When a prosthetic leg swings straight, the left heel of the knee's head comes down on top of the shin frame's front wall. This part makes that landing soft and quiet.

Take the knee axis and the mid-plane as datum. With the leg straight, the wall's flat top lies 37.5 mm below the axis. The heel above it spans 5.3 to 19.5 mm left of the mid-plane and 16 to 35 mm ahead of the axis. A pin bore crosses the heel 7 mm above the wall's top, so leave metal under it. The heel will be recessed to suit your part.

Each step presses it with about 930 N. At 1400 N it should have given about 0.5 mm, and then metal lands on metal. Expect −10 to 50 °C, sweat, and millions of steps. Quantity: 300 a year.

A plain block of polyurethane, TPU of 95 Shore A, does this. It must be a polyether grade, for sweat slowly breaks down the polyester ones. It is 11 × 16.2 mm and 5 mm thick, with 2.2 mm corner radii.

The area follows from the heel: it fills most of the sole and leaves a metal rim round it for the hard landing. That gives 174 mm², so a step presses it with 930 / 174 = 5.3 N/mm², and 1400 N with 8. The 0.5 mm asked is then a tenth of its thickness, which suits this hardness; the exact stiffness has to be measured.

Polyurethane keeps its volume: squeezed by a tenth, the block spreads from 174 to 193 mm². So the heel's recess must be 0.4 mm wider than the block all round, 11.8 × 17 mm. At its middle it is 4.5 mm deep, which lets the block stand 0.5 mm proud. Glue on the block's top holds it there.

At 5 mm thick it leaves 2 mm of metal under the pin bore. Both faces are flat, so it is milled from 5 mm sheet. A mould would not pay for 300 small blocks.

CAD program (OpenSCAD, mm):

```openscad
// Left bumper, as it lies on the wall with the leg straight. x: right from the mid-plane, y: forward from the knee axis, z: up from the wall's top, 37.5 below the axis.
// BUMPER_Y is counted from a line KNEE_Y behind the axis.

$fn = 96;

KNEE_Y = 1;
BUMPER_X = [-17.9, -6.9];
BUMPER_Y = [18.2, 34.4];
BUMPER_T = 5;
BUMPER_R = 2.2;

// A bumper from below, in the head.
module bumper_outline() {
    translate([BUMPER_X[0], BUMPER_Y[0] - KNEE_Y])
        offset(r = BUMPER_R)
            translate([BUMPER_R, BUMPER_R])
                square([
                    BUMPER_X[1] - BUMPER_X[0] - 2 * BUMPER_R,
                    BUMPER_Y[1] - BUMPER_Y[0] - 2 * BUMPER_R
                ]);
}

linear_extrude(BUMPER_T)
    bumper_outline();
```
